Background: an optical encoder inside a servo motor reads a glass disc between a light source and a detector. This part encloses the disc and carries the main board. Datum: encoder housing's face z = 0, axis of the disc, y up.

Requirements:
- Housing: four M2.5 threads, radius 26, at 45° + 90°k. Housing screw heads start at radius 31.2.
- Main board, 60 mm across, lies at z = 11 on the same four screws.
- Disc 33 mm across, z = 2.2 to 3.2, turning; shaft end reaches z = 4.2.
- Light source: a 4.7 mm can hanging from the board to z = 5, to be held over the track at y = -14.5.
- Detector board below it, within radius 27.7; its 14-pin header, 9 × 3.4 mm, rises to the main board at y = -22.5.
- Keeps dust and stray wires out. About 100 °C. 20,000 a year.

Wall, spacers and lamp holder can be one moulding, which also keeps their positions tied together. I use flame-retardant glass-filled PBT, since it sits against a live board at 100 °C.

The ring is 60 mm across and 11 mm high with a 1.5 mm wall, clear of the housing's screw heads outside and the detector board inside. Four 6 mm posts carry the screws' clamping force straight from board to housing.

A bridge 15 mm wide reaches in from the wall, with its top at z = 9.6. Its boss has a 4.8 mm hole for the 4.7 mm can, so the lamp is placed by the moulding and not by its bent legs. The boss ends at z = 6.6, 3.4 mm above the disc. A 10.5 × 4 mm window lets the header through. Everything opens along the axis, so the mould needs no slides.

The part in CadQuery (millimetres):

```python
"""Dust ring."""

from math import radians, tan
import cadquery as cq

DRAFT = 1
ENCODER_ANGLE = 45
TRACK_R = 14.5
DUST_RING_D, DUST_RING_H, DUST_WALL, POST_R, POST_D = 60, 11, 1.5, 26, 6
BRIDGE_W, BRIDGE_Z, EMITTER_HOLE, EMITTER_BOSS_D = 15, 9.6, 4.8, 8  # round the emitter
HEADER_Y = -22.5
HEADER_PITCH = 1.27
HEADER_COLUMNS = 7
CLEARANCE = {2: 2.2, 2.5: 2.7, 3: 3.4, 4: 4.5}


def lean(height, angle=DRAFT):
    return height * tan(radians(angle))


def bridge():
    """The bridge that holds the emitter over the code track, with a window for the header."""
    z = BRIDGE_Z - DUST_WALL
    length = DUST_RING_D / 2
    end_y = EMITTER_BOSS_D / 2 + 0.5 - TRACK_R
    window = (
        cq.Workplane("XY", origin=(0, HEADER_Y, z))
        .rect(HEADER_COLUMNS * HEADER_PITCH + 1.6, 4)
        .extrude(DUST_WALL)
        .edges("|Z")
        .fillet(0.6)
    )
    disc = cq.Workplane("XY", origin=(0, 0, z)).circle((DUST_RING_D - DUST_WALL) / 2).extrude(DUST_WALL)
    return (
        cq.Workplane("XY", origin=(0, end_y - length / 2, z))
        .rect(BRIDGE_W, length)
        .extrude(DUST_WALL)
        .edges("|Z")
        .fillet(2)
        .intersect(disc)
        .cut(window)
    )


r, thin = DUST_RING_D / 2, lean(DUST_RING_H, 0.75)
posts = cq.Workplane("XY").polarArray(POST_R, ENCODER_ANGLE, 360, 4)
emitter_boss = cq.Solid.makeCone(
    EMITTER_BOSS_D / 2 - 0.1, EMITTER_BOSS_D / 2, 3, pnt=cq.Vector(0, -TRACK_R, BRIDGE_Z - 3)
)
emitter_hole = cq.Workplane("XY", origin=(0, -TRACK_R, 0)).circle(EMITTER_HOLE / 2).extrude(DUST_RING_H)

ring = (
    cq.Workplane("XZ")
    .polyline([(r, 0), (r - thin, DUST_RING_H), (r - thin - DUST_WALL, DUST_RING_H), (r - DUST_WALL, 0)])
    .close()
    .revolve(360, (0, 0, 0), (0, 1, 0))
    .union(posts.eachpoint(cq.Solid.makeCone(POST_D / 2, POST_D / 2 + thin, DUST_RING_H)))
    .cut(posts.eachpoint(cq.Solid.makeCone(CLEARANCE[2.5] / 2 + thin, CLEARANCE[2.5] / 2, DUST_RING_H)))
    .union(bridge())
    .union(cq.Workplane(obj=emitter_boss))
    .cut(emitter_hole)
)

result = ring
```
